Needed: the lower half of a quadcopter's folding front arm, 600,000 a year. It holds a motor, turns on the body and lands on the ground. One design serves left and right. Datum: pivot axis, z from the ground, arm along +x, mm.

- Pivot boss 3.0 across; room in the shoulder from z = 17.2 to 21.0.
- Stop faces lie 2.3 to each side of the pivot axis; the open one bears up to 3.9 out from it. The arm folds 96°, one way on the left and the other on the right.
- A sprung leaf opposite the open bar, its face 2.9 from the pivot axis, has a V groove with 55° flanks, from z = 17.35 up. It must find the open and the folded position.
- Motor: 6.0 x 15, axis at x = 15.3, underside at z = 7.8. Two 0.5 leads run from its underside to the pivot.
- A cap covers everything above z = 19.1. Its loop hangs on the motor's outer side, inner face 4.25 from the motor axis, window 2.3 wide above z = 16.9.
- Load: 10 N sideways at the motor axis.

The arm is pivot, beam, motor mount and leg at once, so it must be tough and slide well: PA6, injection moulded in one piece.

**Beam.** The bar is 4.6 mm wide, to meet the stops, and solid for 1.6 mm of height near the pivot. At the stop's edge the load gives 10 x 11.4 / (1.6 x 4.6² / 6) = 20 MPa. Two tongues beside the leads' channel rise into the cap so that it shares the bending.

**Pivot.** The eye is 3.2 mm on the 3.0 mm boss. Three ridges stand on it: one for open and one at 96° to each side, so the same arm fits left and right.

**Pod.** The motor stands on a ledge at z = 7.8, gripped by three crush ribs on 5.9 mm. A duct on the inner side takes the leads up to the bar. Below, the pod steps down to a hollow 4.1 mm foot.

A barb on the outer side catches the cap's loop by 0.3 mm.

The model, in FreeCAD:

```python
"""Front arm."""

import math
import FreeCAD as App
import Part
from FreeCAD import Vector

ARM_LENGTH = 15.3
FRONT_FOLD = 96
WALL = 0.7
DRAFT = 1
RIDGE_RADIUS, RIDGE_LAND, RIDGE_TOP, DETENT_FLANK = 3.45, 0.5, 18.2, 55
BAR_WIDTH, BAR_BOTTOM, SPLIT_Z, BAR_TOP = 4.6, 17.3, 19.1, 20.9
ARM_WALL, CAP_ROOF = 0.7, 0.8
CORE_END, CHANNEL_WIDTH = 9.4, 1.4  # the bar is solid under the leads' channel
TONGUE_START, KEY_LENGTH = 5.0, 0.8  # two tongues rise into the cap between its keys, so that the halves bend as one
EYE_BORE, HUB_D, EYE_RADIUS = 3.2, 4.5, 2.7
WIRE_GAP_Z, BAR_START = 18.9, 2.7  # the leads leave the bar here and pass round the hub
POD_D = 7.8
POD_BOTTOM = 6.4
STEP_D, STEP_Z, FOOT_D = 5.3, 2.8, 4.1
DUCT_WIDTH, DUCT_REACH, DUCT_WALL = 3.1, 5.3, 0.65
LATCH_GAP = 0.35
LUG_WIDTH = 2.1
CATCH_Z = 16.9
CATCH = 0.3
CATCH_PLAY = 0.12
SEAT_D, SEAT_LENGTH, POD_BORE = 5.9, 10, 6.3  # over three crush ribs, for a 6 mm motor
MOTOR_D = 6
MOTOR_Z = 7.8
Z_AXIS = Vector(0, 0, 1)


def tan(degrees):
    return math.tan(math.radians(degrees))


def profile(corners, rounds=()):
    """A flat face from its corners; rounds: (corner's number, radius)."""
    radii = dict(rounds)
    stations = []
    for number, corner in enumerate(corners):
        if number not in radii:
            stations.append((corner,))
            continue
        radius = radii[number]
        back = (corners[number - 1] - corner).normalize()
        ahead = (corners[(number + 1) % len(corners)] - corner).normalize()
        half = back.getAngle(ahead) / 2
        reach = radius / math.tan(half)
        inward = (back + ahead).normalize()
        middle = corner + inward * (radius / math.sin(half) - radius)
        stations.append((corner + back * reach, middle, corner + ahead * reach))
    edges = []
    for number, station in enumerate(stations):
        edges.append(Part.makeLine(stations[number - 1][-1], station[0]))
        if len(station) == 3:
            edges.append(Part.Arc(*station).toShape())
    return Part.Face(Part.Wire(edges))


def drafted(from_x, to_x, width, to_z, taper, radius=0):
    """A block from the split to to_z, which narrows by taper degrees on every side; radius: of its corners at the split."""
    sections = []
    for z in (SPLIT_Z, to_z):
        inset = (SPLIT_Z - z) * tan(taper)
        x1, x2, y = from_x + inset, to_x - inset, width / 2 - inset
        corners = [Vector(x1, -y, z), Vector(x2, -y, z), Vector(x2, y, z), Vector(x1, y, z)]
        rounds = [(number, radius - inset) for number in range(4)] if radius else ()
        sections.append(profile(corners, rounds).OuterWire)
    return Part.makeLoft(sections, True, True)


def turned(*points, rounds=()):
    """A solid of revolution about z from its (radius, z) outline; rounds: (corner's number, radius)."""
    outline = profile([Vector(r, 0, z) for r, z in points], rounds)
    return outline.revolve(Vector(0, 0, 0), Z_AXIS, 360)


def crush_ribs(grip, bore, width, from_z, to_z, lead_in):
    """Three ribs in a bore about z, which a shaft flattens; beyond to_z they run out into the wall."""
    y = -width / 2
    rib = profile([
        Vector(grip / 2, y, from_z), Vector(grip / 2, y, to_z),
        Vector(bore / 2, y, to_z + lead_in), Vector(bore / 2, y, from_z),
    ]).extrude(Vector(0, width, 0))
    return Part.makeCompound([rib.rotated(Vector(0, 0, 0), Z_AXIS, angle) for angle in (0, 120, 240)])


def ridges(fold):
    """Upright ridges on the eye: one holds the arm open, one to each side holds it folded. Their tops slope, to let the leaf down."""
    root, tip = EYE_RADIUS - 0.3, RIDGE_LAND / 2
    foot = tip + (RIDGE_RADIUS - root) / tan(DETENT_FLANK)
    ridge = profile([
        Vector(root, -foot, BAR_BOTTOM), Vector(RIDGE_RADIUS, -tip, BAR_BOTTOM),
        Vector(RIDGE_RADIUS, tip, BAR_BOTTOM), Vector(root, foot, BAR_BOTTOM),
    ]).extrude(Vector(0, 0, WIRE_GAP_Z - BAR_BOTTOM))
    ridge = ridge.common(turned((0, BAR_BOTTOM), (RIDGE_RADIUS + 0.1, BAR_BOTTOM), (RIDGE_RADIUS + 0.1, RIDGE_TOP - 0.1), (EYE_RADIUS + 0.1, WIRE_GAP_Z), (0, WIRE_GAP_Z)))
    return Part.makeCompound([ridge.rotated(Vector(0, 0, 0), Z_AXIS, angle) for angle in (180, 180 - fold, 180 + fold)])


def duct(inset, to_z):
    """The wire duct on the pod's inner side, from the split to to_z."""
    reach, width = DUCT_REACH - inset, DUCT_WIDTH - 2 * inset
    shaft = drafted(ARM_LENGTH - reach, ARM_LENGTH - 1, width, to_z, 0.6, 0.4)
    x, y = ARM_LENGTH - reach + 0.1, -DUCT_WIDTH
    side = profile(
        [Vector(x, y, to_z), Vector(x + 20, y, to_z), Vector(x + 20, y, to_z + 30), Vector(x, y, to_z + 30)],
        rounds=[(0, 2.4 - inset)],
    )
    return shaft.common(side.extrude(Vector(0, 2 * DUCT_WIDTH, 0)))


def bar_half(to_z):
    """The lower half of the hollow bar, from the split to to_z; it stops short of the hub where the leads pass."""
    hollow_z = to_z + ARM_WALL
    bar = drafted(0, ARM_LENGTH - 2, BAR_WIDTH, to_z, DRAFT)
    length, width = ARM_LENGTH - POD_D / 2 - 0.2, BAR_WIDTH - 2 * ARM_WALL
    hollow = Part.makeBox(2 * length, width, SPLIT_Z - hollow_z, Vector(-length, -width / 2, hollow_z))
    gap = Part.makeBox(2 * BAR_START, 2 * BAR_WIDTH, SPLIT_Z - WIRE_GAP_Z, Vector(-BAR_START, -BAR_WIDTH, WIRE_GAP_Z))
    return bar.cut(hollow).cut(gap)


def beside_channel(from_x, to_x, reach, from_z, to_z):
    """Two strips in the bar, from the leads' channel out to reach."""
    width = reach - CHANNEL_WIDTH / 2
    return [
        Part.makeBox(to_x - from_x, width, to_z - from_z, Vector(from_x, y, from_z))
        for y in (-reach, CHANNEL_WIDTH / 2)
    ]


def pod_side(outline, width):
    """A strip of that width on the pod's outer side, from its (radius, z) outline."""
    return turned(*outline).common(Part.makeBox(10, width, 60, Vector(0, -width / 2, -30)))


def motor_seat():
    """The inside of the lower pod: hollow foot, a ledge for the motor and a drafted bore."""
    foot, step = FOOT_D / 2 - ARM_WALL - 0.1, STEP_D / 2 - ARM_WALL - 0.1
    floor, ledge = POD_BOTTOM + ARM_WALL, MOTOR_D / 2 - 0.6
    return turned(
        (0, WALL), (foot, WALL), (foot + 0.05, STEP_Z + ARM_WALL), (step, STEP_Z + ARM_WALL), (step + 0.06, floor),
        (ledge, floor), (ledge, MOTOR_Z), (MOTOR_D / 2 + 0.04, MOTOR_Z),
        (POD_BORE / 2, SPLIT_Z - 0.2), (POD_BORE / 2 + 0.1, SPLIT_Z), (0, SPLIT_Z), rounds=[(1, 1.0)],
    )


fold = FRONT_FOLD

pod, step, foot = POD_D / 2, STEP_D / 2, FOOT_D / 2
eye_base = Vector(0, 0, BAR_BOTTOM)
arm = bar_half(BAR_BOTTOM).multiFuse([
    ridges(fold),
    Part.makeCylinder(EYE_RADIUS, WIRE_GAP_Z - BAR_BOTTOM, eye_base),
    Part.makeCylinder(HUB_D / 2, SPLIT_Z - BAR_BOTTOM, eye_base),
])
arm = arm.cut(Part.makeCylinder(EYE_BORE / 2, 3, eye_base))
arm = arm.cut(Part.makeCone(EYE_BORE / 2 + 0.2, EYE_BORE / 2, 0.2, eye_base))

# The bar is solid under the leads, and two tongues beside them rise into the cap
inside = BAR_WIDTH / 2 - ARM_WALL
core_z, tongue_top = BAR_BOTTOM + ARM_WALL, BAR_TOP - CAP_ROOF - 0.05
core_width = BAR_WIDTH - ARM_WALL
core = Part.makeBox(CORE_END - HUB_D / 2, core_width, WIRE_GAP_Z - core_z, Vector(HUB_D / 2, -core_width / 2, core_z))
arm = arm.multiFuse(
    [core]
    + beside_channel(HUB_D / 2, ARM_LENGTH - MOTOR_D / 2, inside + 0.1, core_z, WIRE_GAP_Z)
    + beside_channel(TONGUE_START - KEY_LENGTH, ARM_LENGTH - MOTOR_D / 2, inside + 0.1, WIRE_GAP_Z, SPLIT_Z)
    + beside_channel(TONGUE_START, CORE_END, inside, SPLIT_Z, tongue_top)
).removeSplitter()
arm = arm.makeChamfer(0.15, [e for e in arm.Edges if e.BoundBox.ZMin > tongue_top - 0.01])

pod_base = Vector(ARM_LENGTH, 0, 0)
pod_body = turned(
    (0, 0), (foot - 0.05, 0), (foot, STEP_Z), (step - 0.06, STEP_Z), (step, POD_BOTTOM), (pod - 0.12, POD_BOTTOM),
    (pod, SPLIT_Z), (0, SPLIT_Z), rounds=[(1, 1.7), (3, 0.4), (5, 0.9)],
)
# The barb that the cap's latch loop snaps over
low, tip = CATCH_Z + CATCH_PLAY, pod + LATCH_GAP + CATCH
barb = pod_side([(pod - 0.5, low), (tip, low), (tip, low + 0.3), (pod - 0.1, SPLIT_Z - 0.2), (pod - 0.5, SPLIT_Z - 0.2)], LUG_WIDTH)
arm = arm.fuse(duct(0, POD_BOTTOM + 0.1)).removeSplitter()
arm = arm.fuse(pod_body.translated(pod_base)).removeSplitter()
arm = arm.fuse(barb.translated(pod_base)).removeSplitter()
arm = arm.cut(motor_seat().translated(pod_base))
arm = arm.fuse(crush_ribs(SEAT_D, POD_BORE, 0.5, MOTOR_Z, MOTOR_Z + SEAT_LENGTH, 0.8).translated(pod_base)).removeSplitter()

arm = arm.cut(duct(DUCT_WALL, POD_BOTTOM + ARM_WALL))
passage = DUCT_WIDTH - 2 * ARM_WALL
arm = arm.cut(Part.makeBox(2, passage, 2, Vector(ARM_LENGTH - DUCT_REACH - 1, -passage / 2, BAR_BOTTOM + ARM_WALL)))

result = arm.removeSplitter()
Part.show(result)
```
